- Joins an air cylinder to the rear of an acid bath and keeps the fumes off its steel rod. 12 a year.
- Datum: the shoulder, 40 in diameter, of a PVDF boss on the bath; distances run rearward along the rod.
- Boss: male thread M30 x 1.5, reaching to 20. The rod's seals are inside it.
- Rod: PVDF, 20 in diameter. Its rear end moves between 38 and 233. There it is screwed to the cylinder's 10 mm steel rod, with a lock nut 17 across flats.
- Cylinder: nose M22 x 1.5, 22 long. With the rod drawn in, the cylinder's shoulder is 33 behind the rod's end. It weighs 0.46 kg and has no other support.
- A wall stands at 180 to 188, with a hole of 42. Before it are acid fumes, behind it a ventilated service bay.
- Force: bore 25 at 5.5 bar, 270 N either way at most.

The cylinder's steel rod must never meet the fumes, though its stroke carries it through the wall. So the link is a closed tube, not an open bracket.

- **Length 266:** the drawn-in rod ends at 233, and the cylinder's shoulder lies 33 further back. With the rod out, the steel joint stops 18 short of the boss and its seals.
- **Outside 40:** it matches the boss's shoulder and passes the wall's hole with 1 all round.
- **Bore 25:** the nut measures 19.6 over its corners and the rod 20, so both run free.
- **Strength:** the weakest section is at the front thread, 40 outside and 30 inside: 270/550 = 0.5 MPa; the overhung cylinder adds about as much. PVDF bears that easily, and it resists the fumes.
- **Vent:** a cross hole of 8 at 232, behind the wall, lets the tube breathe as the thick rod gives way to the thin one. It also lets out any drip.
- **Process:** PVDF rod, drilled and tapped from both ends. The vent comes last: the front thread's start decides how it will lie, and a level vent would let acid stand 8.5 deep, which reaches the steel rod. So the tube is screwed home on its boss, marked underneath, and drilled there straight through.

CAD program (OpenSCAD, mm):

```openscad
// Cylinder lantern. Holds the cylinder behind the wall, and houses its steel rod behind the seals; an upright cross hole vents it to the bay.
// The boss's shoulder lies at x = -137, rearward is -x, and z is up.

$fn = 96;
eps = 0.01;

function span(middle, size) = [middle - size / 2, middle + size / 2];
function grown(ends, by) = [ends[0] - by, ends[1] + by];

SHEET = 10;
TANK_X = span(0, 396);
TANK_IN = grown(TANK_X, -SHEET);
BATH_SHIFT = 91;
CELL_BACK = TANK_IN[0] + BATH_SHIFT;
ROD_END = -370;
BOSS_X = [CELL_BACK - 60, CELL_BACK];
BOSS_THREAD = [30, 1.5];
NOSE_THREAD = [22, 1.5];
NOSE_L = 22;
PISTON_NUT = [28, 33];
LANTERN_D = 40;
LANTERN_BORE = 25;
LANTERN_X = [ROD_END - PISTON_NUT[1], BOSS_X[0] + 20];

// Revolves (x, radius) about x.
module turned(profile) {
    rotate([0, 90, 0])
        rotate_extrude()
            polygon([for (p = profile) [p[1], p[0]]]);
}

module lantern() {
    rear = LANTERN_X[0];
    front = LANTERN_X[1];
    r = LANTERN_BORE / 2;
    nose = NOSE_THREAD[0] / 2;
    boss = BOSS_THREAD[0] / 2;

    difference() {
        turned([
            [rear, nose], [rear, LANTERN_D / 2],
            [front, LANTERN_D / 2], [front, boss],
            [BOSS_X[0] - 6, boss], [BOSS_X[0] - 6, r],
            [rear + NOSE_L + 0.5, r], [rear + NOSE_L, nose]
        ]);
        translate([rear + NOSE_L + 12, 0, -LANTERN_D / 2 - eps])
            cylinder(d = 8, h = LANTERN_D + 2 * eps);
    }
}

lantern();
```
